Along a robot arm, a bundle of hose and cables is gripped in slit rubber blocks. Each block needs a hold-down that presses it shut and stays put while the bundle tugs and twists.

At four places the block stands on a flat plate. It is 46 mm wide, 35.5 mm high when free and 20 mm long, and should be pressed down to 34 mm. At the fifth place the block sits partly in a saddle, and the part above the mounting face has the same width and the same pressed height. M4 threads lie 34 mm to each side of the block's middle, in the mounting face.

Coolant and weld spatter reach most of them. Fitters will open them often with one small key. One design for all places, 7,500 a year.

The pressed block sets the inside: 46 mm wide and 34 mm high. A hat-shaped strip does this with four bends. Tightening its two feet down squeezes the rubber by 1.5 mm, which closes the slits and grips each strand.

I cut it by laser from DC01, which bends well, 1.5 mm thick and 14 mm wide. That is 6 mm less than the block's length, so rubber stands out at both ends and the cables don't touch a steel edge. The inside bend radius is 1.5 mm, equal to the sheet. Tumbling takes off the burrs, and zinc protects the strip from coolant.

The feet reach 41 mm from the middle, with 4.5 mm holes for the M4 screws at 34 mm. That leaves room for a screw head beside the upright leg. The top is plain. The two foot screws alone hold the strap and nothing is fastened to its top, so holes there would only let coolant and spatter onto the rubber.

CAD program (CadQuery, mm):

```python
"""Cable strap."""

import cadquery as cq

CLEARANCE = {3: 3.4, 4: 4.5, 5: 5.5, 6: 6.6, 8: 9, 10: 11, 12: 13.5}
STRAP = (46, 34, 14, 1.5)  # inside width, inside height, breadth, thickness
STRAP_HOLES = [(-34, 0), (34, 0)]

wide, high, breadth, t = STRAP
foot = STRAP_HOLES[1][0] + 7

under = [(-foot, 0), (-wide / 2, 0), (-wide / 2, high), (wide / 2, high), (wide / 2, 0), (foot, 0)]
over = [
    (-foot, t),
    (-wide / 2 - t, t),
    (-wide / 2 - t, high + t),
    (wide / 2 + t, high + t),
    (wide / 2 + t, t),
    (foot, t),
]

# the bends: radius t inside, 2 t outside
strap = (
    cq.Workplane("XZ")
    .polyline(under + over[::-1])
    .close()
    .extrude(breadth / 2, both=True)
    .edges("|Y and (not (<X or >X or <Z or >Z))")
    .fillet(t)
    .edges("|Y and (<Z or >Z) and (not (<X or >X))")
    .fillet(2 * t)
)

screws = cq.Workplane("XY").pushPoints(STRAP_HOLES).circle(CLEARANCE[4] / 2).extrude(t, both=True)

result = strap.cut(screws)
```
